Inside the flexible cup of a strain wave gear, the front end of the motor shaft needs a bearing support. The same part has to spread the clamping force of the screws that hold the cup to the output hub.

Datum: the rear face of the cup's boss, 23 mm across. The hub's 13.99 mm pilot stands 2 mm proud of it. Eight M2.5 x 8 cap screws on 18.5 mm pass through into the hub, at 1.9 kN each.

The bearing is 15 x 24 x 5, from 6.1 to 11.1 mm. Its outer ring must slide axially, pushed rearward by a wave washer of 20 x 23.6, which works at 0.8 mm height and gives 40 N. The cup is 34.4 mm inside and flexes. The wave generator's bearing starts at 14.1 mm.

Everything here is dry and greased. The part turns with the output, the shaft at 3,500 rpm. Yearly quantity 300.

The bearing must be centred on the hub, so the 14 mm pilot bore and the 24.01 mm seat are turned in one chucking. Dry, greased surroundings allow plain 6061-T6 with no coating.

It is a small pot, 27 mm outside and 11.6 long. That leaves 3.7 mm to the flexing cup all round, and 2.5 mm to the wave generator's bearing.

The 2 mm floor lies on the cup's boss under the eight screw heads and spreads their force. With 2 mm of floor and 2.4 of boss, the 8 mm screws still reach about 3.5 mm into the hub.

The seat has 0.01 mm of play, so the outer ring can float against the washer. A groove just ahead of the washer takes a retaining ring for it to push on, since the screw heads fill the space in front. The wall is 1.5 mm, and 1.1 at the groove. A chamfer at the mouth guides the bearing in blind.

The part in build123d (millimetres):

```python
"""Bearing carrier. Clamps the cup's boss, and holds the shaft's floating bearing inside the cup."""

import math
from build123d import *

LOCATE = 0.01  # play of the bearing's outer ring in its seat, on the diameter
EDGE, LEAD = 0.2, 0.3  # broken edge, lead-in chamfer
CLEAR = {2: 2.2, 2.5: 2.7, 3: 3.2}  # ISO 273 fine
BODY_D = 60
DISC_T = 5
DISC_GAP = 0.5
BALL_RETAINER = (20.4, 24.8, 0.45, 0.5)
HOLDER_L = 7.5
ROLLER = (25, 41, 8)
CLAMP_T = 2
SHIM_T = 0.1
CUP_L = 22.5
CUP_BOSS_T = 2.4
CUP_PILOT_D = 14
CUP_SCREWS = (18.5, 8, 22.5)
CUP_M = 2.5
WAVE_W = 6
WAVE_FRONT_HUB = (17.8, 3)
FRONT_BALL = (15, 24, 5)
CARRIER_D = 27
CARRIER_FLOOR = 2
CARRIER_MOUTH = 0.5
WASHER_ROOM = 0.8
HOUSING_X = DISC_T + DISC_GAP
ROLLER_X = HOUSING_X + HOLDER_L
CLAMP_X = ROLLER_X + ROLLER[2]
CUP_X = CLAMP_X + CLAMP_T + SHIM_T
CARRIER_X = CUP_X + CUP_BOSS_T
WAVE_X = CUP_X + CUP_L - WAVE_W - WAVE_FRONT_HUB[1]
FRONT_BALL_X = WAVE_X - FRONT_BALL[2]


def polar(r, angle):
    return r * math.cos(math.radians(angle)), r * math.sin(math.radians(angle))


def retainer_groove(ring, z, side):
    """Diameter, start and width of a retaining ring's groove before (-1) or behind (1) that station."""
    return ring[1], z + min(side * ring[3], 0), ring[3]


CARRIER_L, WASHER_Z = WAVE_X + CARRIER_MOUTH - CARRIER_X, FRONT_BALL_X - WASHER_ROOM - CARRIER_X
CARRIER = ([(CARRIER_D, 0, LEAD), (CARRIER_D, CARRIER_L, EDGE)],
           [(CUP_PILOT_D, 0, LEAD), (CUP_PILOT_D, CARRIER_FLOOR), (FRONT_BALL[1] + LOCATE, CARRIER_FLOOR),
            (FRONT_BALL[1] + LOCATE, CARRIER_L, CARRIER_MOUTH)])
CARRIER_RETAINER = retainer_groove(BALL_RETAINER, WASHER_Z, -1)


def hole_circle(pattern, z=0):
    d, count, first = pattern
    return [(*polar(d / 2, first + k * 360 / count), z) for k in range(count)]


def chamfered(outside, inside):
    """Both sides of a section as plain (diameter, z) points, with their chamfers cut."""
    sides = []
    for side, other in ((outside, inside), (inside, outside)):
        points = []
        for before, (d, z, *edge), after in zip([other[0], *side], side, [*side[1:], other[-1]]):
            if not edge:
                points.append((d, z))
                continue
            radial, axial = edge[0] if isinstance(edge[0], tuple) else (edge[0], edge[0])
            for to in (before, after):
                on_face = math.isclose(to[1], z, abs_tol=1e-6)
                points.append((d + math.copysign(2 * radial, to[0] - d), z) if on_face else (d, z + math.copysign(axial, to[1] - z)))
        sides.append(points)
    return sides


def half_section(outside, inside, grooves=(), inner_grooves=()):
    """The sketch that a turned piece is revolved from."""
    outer, inner = chamfered(outside, inside)
    with BuildSketch(Plane.XZ) as section:
        Polygon(*[(d / 2, z) for d, z in outer + inner[::-1]], align=None)
        for cuts, side in ((grooves, Align.MIN), (inner_grooves, Align.MAX)):
            for root, z, width in cuts:
                with Locations((root / 2, z)):
                    Rectangle(BODY_D, width, align=(side, Align.MIN), mode=Mode.SUBTRACT)
    return section.sketch


with BuildPart() as carrier:
    revolve(half_section(*CARRIER, inner_grooves=[CARRIER_RETAINER]), Axis.Z)
    with Locations(*hole_circle(CUP_SCREWS)):
        Hole(CLEAR[CUP_M] / 2)

result = carrier.part
```
